We need the plate that ties a robot's nose together, 90 mm above the floor. Positions are x, y in mm from the middle between the drive wheels, y to the rear.

It rests on 20 mm posts at (±45, -245), (±78, -165) and (±215, -140), and carries two more at (±108, -143). Also on it: lidar studs at (±48, -222) and (0, -160); a nose bracket held at (±22, -229); skirt brackets held near (±203, -113) and (±190, -114); a battery strap at (±20, -135).

Two caster seats move up and down level with it, over x 122 to 184 and y -219 to -159 on each side. Behind that their outer edges slant in to x 152 at y -120. Their arms, x 122 to 152, run rearward. The tyres reach y -85; the skirt's inside lies at x ±250 and y -281, with its corners cut at 43 degrees.

A knock of 500 N hits the nose bracket 97 mm up. Weight here helps stability. 20 a year, indoors.

This plate mostly has to collect fixings around two moving casters, and its mass is welcome low down. I cut it by laser from 8 mm steel and powder coat it. The thickness gives the M6 studs and bracket screws 8 mm of thread.

The outline follows the skirt and stays clear of it. Each caster seat gets an opening with 3 mm of room round it, open to the rear for its arm. Between the openings the plate ends at y -128. Outside them an ear runs back to y -96 on each side, because the skirt brackets need metal there; it stays 11 mm ahead of the tyre.

The nose knock gives 500 N x 97 mm = 48.5 N m. Between the openings 238 mm of plate remain, less two 6 mm holes, so it sees about 20 MPa. The tightest spot is at the battery strap's threads, with 4.5 mm of metal to the rear edge. Inner corners have a 6 mm radius.

CAD program (CadQuery, mm):

```python
"""Front deck. Its underside is drawn at z = 0, which lies 90 above the floor; the brackets' places are reckoned from the floor."""

from math import asin, atan, atan2, cos, degrees, exp, floor, pi, radians, sin, tan
import cadquery as cq

SIDES = (1, -1)  # the robot's left (+x), then its right
WALL = 4  # formed ABS covers
BOND = 0.1  # glue line
CLEAR = {2.5: 2.9, 3: 3.4, 4: 4.5, 5: 5.5, 6: 6.6, 8: 9}  # ISO 273 medium
BELT_Z = 213
HALF_WIDTH, TAPER, FULLNESS = 267, 0.059, 2.6
WIDEST_Y, WIDEST_LEAN = -300, 0.27
BACK_Y, HIP, HIP_HEIGHT = 299, 64, 138
CHAMFER_ANGLE = 43
SKIRT_DRAFT = 0.1
NOSE_Y = -297
NOSE_CORNER = (200, -275)
SIDE_CORNER_Y = -213
SKIRT_SCREW_Z, SKIRT_SCREW_Y = 193, (-110, 148, 245, 336)


def twins(*points):
    """Each point on the left, followed by its twin on the right."""
    return [(s * x, y) for x, y in points for s in SIDES]


def square(across_x, across_y, centre=(0, 0)):
    return [(centre[0] + s * across_x / 2, centre[1] + t * across_y / 2) for t in SIDES for s in SIDES]


CASTER_DECK = 8
CASTER_H = 90
ON_CASTERS = CASTER_H + CASTER_DECK
CHASSIS_INSET = 30
FRONT_DECK_Y = -128
REAR_DECK_Y = 100
STAY_LEDGE = (174, -138)
FRONT_SPACERS = twins((45, -245), (78, -165), (215, -140))
FRONT_PILLARS = twins((108, -143))
FRONT_CASTERS = twins((154, -189))
CASTER_PLATE = 60
BATTERY = (190, 360, 108)
BATTERY_Y = 65
STRAP_HOLES = square(40, BATTERY[1] + 40, (0, BATTERY_Y))
TAB_W = 16
STAY_HOLES = ((-43, 0), (-56, 0))
STAY_SPLAY = 0.5  # it leans this much further out than the skirt, which so touches only its tip
NOSE_HOLES = [(-32, s * 22) for s in SIDES]
NOSE_SPACER = 20
LIDAR_Y = -222
LIDAR_RODS = [*twins((48, LIDAR_Y)), (0, -160)]
SWING_X = 137
SWING_BAR = (30, 25)
SEAT_PLAY = 3


def girth(z, inset=0):
    """Half width, y of the widest line, and depth behind it, of the trunk at a height."""
    rise = z - BELT_Z
    widest = WIDEST_Y + WIDEST_LEAN * rise
    return HALF_WIDTH - TAPER * rise - inset, widest, BACK_Y + HIP * exp(-((rise / HIP_HEIGHT) ** 2)) - widest - inset


def superellipse(turn, fullness):
    """The point of a unit superellipse in the direction of an angle in radians."""
    r = (abs(cos(turn)) ** fullness + abs(sin(turn)) ** fullness) ** (-1 / fullness)
    return r * cos(turn), r * sin(turn)


def side_x(y, z, inset=0):
    """Half the width of the trunk, or of the skirt under it."""
    half, widest, depth = girth(max(z, BELT_Z), inset + SKIRT_DRAFT * max(BELT_Z - z, 0))
    return half * (1 - ((y - widest) / depth) ** FULLNESS) ** (1 / FULLNESS)


def round_back(z, inset, from_y, count):
    """Points round the back of the trunk, from the left side to the right."""
    half, widest, depth = girth(z, inset)
    start = atan2((from_y - widest) / depth, side_x(from_y, z, inset) / half)
    units = [superellipse(start + (pi - 2 * start) * k / (count - 1), FULLNESS) for k in range(count)]
    return [(half * u, widest + depth * v) for u, v in units]


def horseshoe(points, front):
    """Arcs through an odd number of points, closed by straight edges over the front corners (left ones, from the side inward)."""
    outline = cq.Workplane("XY").moveTo(*points[0])
    for k in range(0, len(points) - 1, 2):
        outline = outline.threePointArc(points[k + 1], points[k + 2])
    return outline.polyline([(-x, y) for x, y in front] + front[::-1], includeCurrent=True).close()


def nose_corners(inset):
    """The two ends of the skirt's left chamfer."""
    arc_end = 2 * atan((NOSE_CORNER[1] - NOSE_Y) / NOSE_CORNER[0])
    facet = radians(CHAMFER_ANGLE)
    middle, reach = (facet + arc_end) / 2, inset / cos((facet - arc_end) / 2)
    y = SIDE_CORNER_Y + inset * tan((pi / 2 - facet) / 2)
    return (NOSE_CORNER[0] - reach * sin(middle), NOSE_CORNER[1] + reach * cos(middle)), (side_x(y, BELT_Z, inset), y)


FAR = 420  # beyond every cover


def facing(point, normal):
    """A place on the outside of a cover, from a point on its inside: the place and the unit normal."""
    normal = cq.Vector(normal).normalized()
    return cq.Vector(point) + normal * WALL, normal


def on_side(y, z):
    """The place on the left outside of the trunk or skirt at (y, z)."""
    normal = (1, side_x(y - 0.5, z, WALL) - side_x(y + 0.5, z, WALL), side_x(y, z - 0.5, WALL) - side_x(y, z + 0.5, WALL))
    return facing((side_x(y, z, WALL), y, z), normal)


def on_nose(z):
    return facing((0, NOSE_Y + WALL + SKIRT_DRAFT * (BELT_Z - z), z), (0, -1, -SKIRT_DRAFT))


def sag(spot, width):
    """How far the trunk's wall curves away from the middle of a flat piece."""
    point, normal = spot
    if not point.x:  # the nose is flat
        return 0
    a, b, c = (side_x(point.y - WALL * normal.y + step, point.z, WALL) for step in (-1, 0, 1))
    return 0.05 + width**2 / 8 * (2 * b - a - c) / (1 + (c - a) ** 2 / 4) ** 1.5


def tab_frame(spot, deck_z, wall=WALL, splay=0):
    """The place of a tab (its heel on the deck, x toward the cover)."""
    point, normal = spot
    up = cq.Vector(0, 0, 1)
    inner = point - normal * (wall + sag(spot, TAB_W))
    height, rise = inner.z - deck_z, normal.z
    lean = floor(2 * degrees(asin(rise)) + 0.01) / 2 - splay
    out = (normal - up * rise).normalized()
    return cq.Plane(inner + (out * tan(radians(lean)) - up) * height, out, up)


NOSE_STAY = tab_frame(on_nose(SKIRT_SCREW_Z), ON_CASTERS, WALL + NOSE_SPACER)
FRONT_STAY = tab_frame(on_side(SKIRT_SCREW_Y[0], SKIRT_SCREW_Z), ON_CASTERS, WALL + BOND, STAY_SPLAY)


def chassis_outline():
    (x, y), corner = nose_corners(CHASSIS_INSET)
    return horseshoe(round_back(BELT_Z, CHASSIS_INSET, corner[1], 17), [(x + 24, y + 22), (x - 30, y - 6), (70, NOSE_Y + CHASSIS_INSET + 3)])


def plan(frame, points):
    """Points of a tab's frame, seen from above."""
    return [frame.toWorldCoords((x, y, 0)).toTuple()[:2] for x, y in points]


x, y = FRONT_CASTERS[0]
inner, outer, front = SWING_X - SWING_BAR[0] / 2 - SEAT_PLAY, x + CASTER_PLATE / 2 + SEAT_PLAY, y - CASTER_PLATE / 2 - SEAT_PLAY
notch = [(inner, FRONT_DECK_Y), (inner, front), (outer, front), (outer, y + CASTER_PLATE / 2 + SEAT_PLAY), STAY_LEDGE, (STAY_LEDGE[0], 0)]
notches = (
    cq.Workplane("XY")
    .polyline(notch + [(-x, y) for x, y in reversed(notch)])
    .close()
    .extrude(CASTER_DECK)
    .edges("|Z")
    .fillet(6)
)
behind = cq.Workplane("XZ", origin=(0, 4 - REAR_DECK_Y, 0)).rect(2 * FAR, 2 * FAR).extrude(-2 * FAR)

result = (
    chassis_outline()
    .extrude(CASTER_DECK)
    .cut(behind)
    .cut(notches)
    .faces(">Z")
    .workplane(origin=(0, 0, 0))
    .pushPoints(FRONT_SPACERS + FRONT_PILLARS)
    .hole(CLEAR[8])
    .pushPoints(STRAP_HOLES[2:])
    .hole(5)
    .pushPoints(LIDAR_RODS + plan(NOSE_STAY, NOSE_HOLES))
    .hole(6)
    .pushPoints(twins(*plan(FRONT_STAY, STAY_HOLES)))
    .hole(6)
)
```
